- Ends the swing of a turntable: it rides under the turning disc and carries a rubber buffer on each side.
- Datum: the turning disc's underside, on a radial line 315 mm from the axis.
- Above: a 12 mm steel disc with two 9 mm holes on that line, 12 mm inward and outward of the datum. They are reached from above.
- Below: a fixed disc, 28 mm under the datum. Its 16 mm stop pins stand 22 mm high on the same 315 mm circle.
- Buffers: 20 mm across, 15 mm high, each with an M6 × 10 stud. They look both ways along the circle, with their free faces 33 mm to each side of the radial line.
- Load: the drive may push into a stop with 80 N m.
- Dry indoor hall; 10 a year.

The drive's 80 N m at 315 mm is a push of 80 / 0.315 = 254 N, so a plain steel block is ample. I saw it from 40 × 20 flat bar, drill and tap it, and zinc plate it.

The cut length is 36 mm, which with two 15 mm buffers puts their faces 33 mm from the middle. Two M8 threads 24 mm apart take screws from above. The 40 mm width leaves 4 mm of steel outside each.

The 20 mm height leaves 8 mm over the fixed disc. The buffers' M6 threads lie 11 mm down, so the rubber clears that disc by 7 mm and overlaps the pins by 15 mm. Each thread is 12 mm deep for its 10 mm stud. The two drilled points end 5 mm apart, and 6.3 mm of steel separates each M6 hole from the M8 ones.

The part in OpenSCAD (millimetres):

```openscad
// Stop dog. Hangs under the turning disc, whose underside is z = 0, with a buffer on each side; x points away from the turntable's axis.

$fn = 96;
eps = 0.01;

DOG = [40, 36, 20];
DOG_SCREW = 12;
BUFFER = [20, 15, 10];  // a buffer: diameter, height, stud
BUFFER_Z = 11;

// A blind tapped hole along +z, with the drill's room and point under the thread.
module tapped(d, pitch, depth) {
    r = (d - pitch) / 2;
    deep = depth + 2 * pitch;
    rotate_extrude()
        polygon([
            [0, -eps], [d / 2, -eps], [d / 2, depth],
            [r, depth], [r, deep], [0, deep + 0.6 * r]
        ]);
}

// Holes along z, as tools to subtract.
module through(d, spots, top = 100, bottom = -100) {
    for (p = spots)
        translate([p[0], p[1], bottom])
            cylinder(d = d, h = top - bottom);
}

module dog() {
    difference() {
        translate([-DOG[0] / 2, -DOG[1] / 2, -DOG[2]])
            cube(DOG);
        through(8, [[-DOG_SCREW, 0], [DOG_SCREW, 0]]);
        for (side = [1, -1])
            translate([0, side * DOG[1] / 2, -BUFFER_Z])
                rotate([side * 90, 0, 0])
                    tapped(6, 1, BUFFER[2] + 2);
    }
}

dog();
```
